A spraying helicopter carries its liquid pump low down, on a cross tube of the welded landing gear. This part joins the pump to that tube.

- Cross tube: aluminium 6061, 14 mm outside, 1 mm wall, horizontal. Its axis is the datum.
- Pump: 0.3 kg, with a flat foot 56 mm along the tube and 62 mm across it. Four M4 screws on 44 mm (along) by 50 mm (across).
- The centre of the screw pattern lies 14 mm behind the tube's axis, and the pump stands above the tube.
- Load: 9 N downward in a 3 g landing, plus the pump's vibration.
- The screws can be reached from above and below.
- Pesticide mist and mud.
- 300 a year.

The tube is 6061 aluminium, so a plate of the same alloy can be welded straight onto it, with no clamp. The part is then a flat laser-cut blank that needs no bending.

The blank is 58 x 64 mm with 6 mm corners. That leaves 7 mm from each hole's centre to the edge and supports the pump's foot over its whole face, with 1 mm to spare all round.

Thickness is 2 mm. The rear screws sit 14 + 25 = 39 mm behind the tube. Even if they took the whole 9 N, the bending stress at the tube would be 9 × 39 / (58 × 2² / 6) = 9 MPa, low enough for metal softened by welding.

Two millimetres is less than three turns of an M4 thread, so the four holes are 4.5 mm clearance holes and the screws take nuts underneath.

The model, in CadQuery:

```python
"""Pump plate. X runs along the tube and Y to the rear; the origin is the centre of the screw pattern on the underside, 14 mm behind the tube's axis and 7 mm above it."""

import cadquery as cq

CLEAR = {3: 3.4, 4: 4.5, 5: 5.5, 6: 6.6}  # ISO 273 medium
PLATE_T = 2
PUMP_HOLES = (44, 50)


holes = (
    cq.Workplane("XY")
    .rarray(PUMP_HOLES[0], PUMP_HOLES[1], 2, 2)
    .circle(CLEAR[4] / 2)
    .extrude(PLATE_T)
)

plate = (
    cq.Workplane("XY")
    .rect(PUMP_HOLES[0] + 14, PUMP_HOLES[1] + 14)
    .extrude(PLATE_T)
    .edges("|Z")
    .fillet(6)
    .cut(holes)
)

result = plate
```
